We need the spring that pushes the right half of a robot vacuum's bumper forward again after a touch. 500,000 a year.

Datum: the axis of a 2.9 mm screw, on top of a 6 mm boss; x points outboard, y forward, z up. The bumper's inner wall is an arc of radius 172 mm about a point 24 mm inboard of the screw and 153 mm behind it. Press on it about 8 mm above the boss, well outboard, where it steadies the bumper best. A rib stands 1.5 mm above the boss, its face 5.05 mm behind the axis, from x = -1 to 4.5. Use it against turning.

The bumper moves 4 mm back. Push with 0.5 to 1 N at rest and no more than 2 N at full stroke, for the life of the machine. Indoor dust and damp mopping.

A low force over 4 mm asks for a long, thin leaf. I stamp it from 0.3 mm stainless 301, which is springy as rolled and does not rust.

The blade is 9 mm high and free over 36 mm, so its rate is 3 × 193,000 × 0.0203 ÷ 36³ = 0.25 N/mm. The shape shown is the fitted one. Free, the blade is bent 4 degrees further, or 2.4 mm at the tip, which gives 0.6 to 0.7 N at rest and about 1.6 N at full stroke. The stress at the root is then 1.6 × 36 ÷ 0.135 = 430 MPa, modest for hard-rolled 301.

The foot is 10 mm wide with a 3.2 mm hole, and its straight rear edge lies along the rib. It turns up through a 1.8 mm inside bend. The blade's lower edge runs 3.6 mm above the boss, clear of that bend, and a 1.4 mm fillet eases the corner where it leaves the upright.

CAD program (CadQuery, mm):

```python
"""Right bumper spring."""

import math
import cadquery as cq

SHELL = 2.5
BIG_CLEAR = 3.2
R = 175.0
HEIGHT = 94.5
SKIRT_Z = 21.5  # over the floor; here the bumper's outside radius is R
SHOULDER_R, SHOULDER_Z = 174.1, 75.5
RIM_WALL = SHELL
LEAF_T, LEAF_W, LEAF_L, LEAF_BEND, LEAF_FOOT, LEAF_AT = 0.3, 9.0, 36.0, 1.8, 10.0, (24.0, 153.0)
LEAF_ROOT = 2.0
LEAF_KINK = 2.5
LEAF_FILLET = 1.4
FRONT_WALL_Z = 36.0  # the boss's top over the floor; the spring itself is drawn from z = 0 there


def sin(degrees):
    return math.sin(math.radians(degrees))


def cos(degrees):
    return math.cos(math.radians(degrees))


def polar(radius, angle, about=(0, 0)):
    return about[0] + radius * cos(angle), about[1] + radius * sin(angle)


def wall_r(z):
    """The bumper's outside radius at height z over the floor."""
    return R + (SHOULDER_R - R) * (z - SKIRT_Z) / (SHOULDER_Z - SKIRT_Z)


LEAF_RISE = LEAF_BEND + LEAF_T + 1.5  # the blade's lower edge over the foot
LEAF_TIP = math.sqrt((wall_r(FRONT_WALL_Z + LEAF_RISE + LEAF_W / 2) - RIM_WALL + 0.2) ** 2 - (LEAF_AT[0] + LEAF_FOOT / 2 + LEAF_L) ** 2) - LEAF_AT[1]
LEAF_REACH = LEAF_TIP - (LEAF_L - LEAF_ROOT) * sin(LEAF_KINK)


def make_bumper_spring(hand=1):
    """A foot about the screw, and an upright blade whose tip presses on the bumper.."""
    half, outer = LEAF_FOOT / 2, LEAF_BEND + LEAF_T
    top = LEAF_RISE + LEAF_W

    # the foot, bent up into the blade's root
    foot = (
        cq.Workplane("YZ")
        .moveTo(-half, 0)
        .lineTo(LEAF_REACH - outer, 0)
        .tangentArcPoint((outer, outer))
        .lineTo(LEAF_REACH, top)
        .lineTo(LEAF_REACH - LEAF_T, top)
        .lineTo(LEAF_REACH - LEAF_T, outer)
        .tangentArcPoint((-LEAF_BEND, -LEAF_BEND))
        .lineTo(-half, LEAF_T)
        .close()
        .extrude(half, both=True)
    )

    # the blade from above, with its kink
    kink = (half + LEAF_ROOT, LEAF_REACH + LEAF_BEND)
    near = polar(outer, LEAF_KINK - 90, kink)
    far = polar(LEAF_BEND, LEAF_KINK - 90, kink)
    blade = (
        cq.Workplane("XY")
        .moveTo(0, LEAF_REACH - LEAF_T)
        .lineTo(kink[0], LEAF_REACH - LEAF_T)
        .tangentArcPoint(near, relative=False)
        .lineTo(*polar(LEAF_L, LEAF_KINK, near))
        .lineTo(*polar(LEAF_L, LEAF_KINK, far))
        .lineTo(*far)
        .tangentArcPoint((kink[0], LEAF_REACH), relative=False)
        .lineTo(0, LEAF_REACH)
        .close()
        .extrude(HEIGHT)
    )

    # the blade's outline from the front
    shape = (
        cq.Workplane("XZ")
        .moveTo(0, LEAF_RISE - 1.45)
        .lineTo(half, LEAF_RISE - 1.45)
        .lineTo(half, LEAF_RISE - LEAF_FILLET)
        .tangentArcPoint((LEAF_FILLET, LEAF_FILLET))
        .lineTo(half + LEAF_L - 1, LEAF_RISE)
        .tangentArcPoint((1, 1))
        .lineTo(half + LEAF_L, top - 1)
        .tangentArcPoint((-1, 1))
        .lineTo(0, top)
        .close()
        .extrude(-(LEAF_TIP + 1))
    )

    screw = cq.Workplane("XY").circle(BIG_CLEAR / 2).extrude(LEAF_T)
    leaf = foot.union(blade.intersect(shape)).cut(screw)
    return leaf.mirror("YZ") if hand < 0 else leaf


result = make_bumper_spring(1)
```
